When a visitor shoves the tail or arm of an animatronic figure, its drive slips and the limb turns until a steel arm hits a fixed stop. Each figure has four such stops, so 240 are needed a year.

- The stop spans two parallel steel plates whose outer faces are 140 mm apart. The plates are 8 mm thick at the tail and 5 mm at the shoulder.
- It may not stand out beyond either outer face, where bearings are bolted on.
- Its axis lies 70 mm from the pivot's. The plates will be cut to suit its section, up to 24 mm across.
- Worst blow: 3.4 kN, held steadily, 15 mm from the inner face of one tail plate.

A round bar meets the arm on the same kind of line whatever way it is turned in its holes, so it needs no aligning. I saw it from S235 rod to 140 mm, flush with both plates, and weld it there.

The diameter follows from the tail. The free span is 124 mm, and with both ends fixed the moment beside the near plate is 3,400 × 15 × (109/124)² = 39 N m. A 16 mm bar has a section modulus of 402 mm³ and sees 98 MPa. A 12 mm bar would see 232 MPa, almost its yield point of 235 MPa. The shoulder uses the same bar, so the shop cuts one length only.

The model, in build123d:

```python
"""Stop bar."""

from build123d import *

X = Vector(1, 0, 0)
BOX_40, BOX_30, BOX_25, BOX_20 = ({"type": "box", "w": w, "h": w, "wall": wall, "r": 1.5 * wall} for w, wall in ((40, 3), (30, 2), (25, 2), (20, 2)))
CHEEK = 5
FRAME_Y = 50
CHEEK_Y = FRAME_Y + BOX_30["w"] / 2 + CHEEK  # outer face
STOP_BAR = 16


def sawn(section, length, cuts=(X, X)):
    """A length of stock along x, from 0."""
    with BuildPart() as bar:
        with BuildSketch(Plane.YZ.offset(-50)):
            if section["type"] == "round":
                Circle(section["d"] / 2)
            elif section["type"] == "rect":
                Rectangle(section["w"], section["h"])
            else:
                RectangleRounded(section["w"], section["h"], section["r"])
                offset(amount=-section["wall"], mode=Mode.SUBTRACT)
        extrude(amount=length + 100)
        split(bisect_by=Plane((0, 0, 0), z_dir=cuts[0]), keep=Keep.TOP)
        split(bisect_by=Plane((length, 0, 0), z_dir=cuts[1]), keep=Keep.BOTTOM)
    return bar.part


d = STOP_BAR
length = 2 * CHEEK_Y

result = sawn({"type": "round", "d": d}, length)
```
